- What it does: holds two landing gear wires against a drone's belly, and carries the payload.
- Datum: centre of the flat seat above it, which faces down 98 mm above the ground; x aft, y right.
- Wires: 4 mm spring steel, running across at x −22 and +22, in contact with the seat. They must neither turn nor creep.
- The seat takes four 2.9 mm tapping screws at x ±15, y ±20.
- Payload: 300 g on four M3 screws in a 20 mm square about the datum, 9 N down at 3 g. Its mounting face may lie at most 10 mm below the seat.
- Worst landing, on one wheel: about 93 N of pull, shared by the two clamp screws on the far side.
- Payloads are changed often, outdoors, in dry weather.
- 3,000 a year.

Clamping comes first: the wires, not the plastic, must take the squeeze. The plate lies 4 mm below the seat, exactly a wire's thickness, and the bosses round the clamp screws stop 0.2 mm short of the seat. Tightening the screws therefore bears on the wires first. But the screws stand 7 mm inside the wires, so the plate bends, and at about 25 N a screw the 0.2 mm is used up. From there the bosses rest on the seat and keep the plate from bending much further; they take about two thirds of what the screws add, and the wires a third. The plate as drawn therefore misses this need. It must lose its slot, grow to 4 mm thick, and have clamp bosses that stop 0.5 mm short of the seat. With a modulus of 6,000 MPa it then reaches the seat only at about 350 N a screw, while the worst landing pulls 47 N on each; the payload's face comes to lie 8 mm below the seat, within the 10 mm allowed.

The plate is 54 x 54 mm and 2.5 mm thick, injection moulded in PA6-GF30 so that it bends and creeps little under the screws. Pairs of ribs, 50 mm long and 2.8 mm high, form channels of 4.04 mm that keep each wire straight.

Payload screws are undone often, so they get metal threads: four M3 inserts pressed into bosses 5 mm high. The payload's face is the plate's underside, 6.5 mm below the seat. The clamp screws pass 3.2 mm holes in 7 mm bosses; their heads stand proud below, outside the payload's screws.

A slot of 11 x 40 mm is left open in the middle, between the payload bosses.

The model, in FreeCAD:

```python
"""Gear clamp. Squeezes both gear wires against the gear seat, and carries the payload on four inserts.
Drawn in the aircraft's place: the brief's datum, the centre of the seat, is at (230, 0, 98), and Z points up."""

from math import radians, tan

import FreeCAD as App
import Part
from FreeCAD import Vector

SIDES = (-1, 1)  # left, right
DRAFT = 0.75
BIG_CLEAR = 3.2
AXLE_D = 4
GEAR_X, GEAR_Y, GEAR_Z = (199, 261), 30, 98
LEG_X = 208
BRACE_X = 252
GEAR_SCREWS = [(x, y) for x in (215, 245) for y in (-20, 20)]
CLAMP_T = 2.5
PAYLOAD_X, PAYLOAD_PITCH = sum(GEAR_X) / 2, 20  # four M3 under the gear clamp
PAYLOAD_HOLES = [(PAYLOAD_X + i * PAYLOAD_PITCH / 2, j * PAYLOAD_PITCH / 2) for i in SIDES for j in SIDES]


def rect(a0, a1, b0, b1):
    return [(a0, b0), (a1, b0), (a1, b1), (a0, b1)]


def centred(a, b, length, width):
    return rect(a - length / 2, a + length / 2, b - width / 2, b + width / 2)


def prism(z, corners, depth, r=0):
    """A polygon with rounded corners, extruded up from z."""
    points = [Vector(x, y, z) for x, y in corners]
    solid = Part.Face(Part.makePolygon(points + points[:1])).extrude(Vector(0, 0, depth))
    if r:
        upright = [e for e in solid.Edges if e.BoundBox.XLength < 0.001 and e.BoundBox.YLength < 0.001]
        solid = solid.makeFillet(r, upright)
    return solid


def bar(start, end, d, draft=0):
    """A round bar, d across at its start, narrowing by the draft."""
    start = Vector(*start)
    way = Vector(*end) - start
    if draft:
        return Part.makeCone(d / 2, d / 2 - way.Length * tan(radians(draft)), way.Length, start, way)
    return Part.makeCylinder(d / 2, way.Length, start, way)


GEAR_CLAMP_Z = GEAR_Z - AXLE_D - CLAMP_T

plate = prism(GEAR_CLAMP_Z, rect(LEG_X - 5, BRACE_X + 5, 3 - GEAR_Y, GEAR_Y - 3), CLAMP_T, r=3)
pads = []
cuts = [prism(GEAR_CLAMP_Z, centred(PAYLOAD_X, 0, 11, 40), CLAMP_T, r=4)]
for x in (LEG_X, BRACE_X):
    for side in SIDES:
        corners = centred(x + side * (AXLE_D / 2 + 0.82), 0, 1.6, 2 * GEAR_Y - 10)
        pads.append(prism(GEAR_CLAMP_Z + CLAMP_T, corners, AXLE_D - 1.2))
for x, y in GEAR_SCREWS:
    pads.append(bar((x, y, GEAR_CLAMP_Z), (x, y, GEAR_Z - 0.2), 7, DRAFT))
    cuts.append(bar((x, y, GEAR_CLAMP_Z), (x, y, GEAR_Z), BIG_CLEAR))
for x, y in PAYLOAD_HOLES:
    pads.append(bar((x, y, GEAR_CLAMP_Z), (x, y, GEAR_CLAMP_Z + 5), 7.4, DRAFT))
    cuts.append(bar((x, y, GEAR_CLAMP_Z), (x, y, GEAR_Z), 4))

result = plate.multiFuse(pads).removeSplitter().cut(cuts).removeSplitter()
Part.show(result)
```
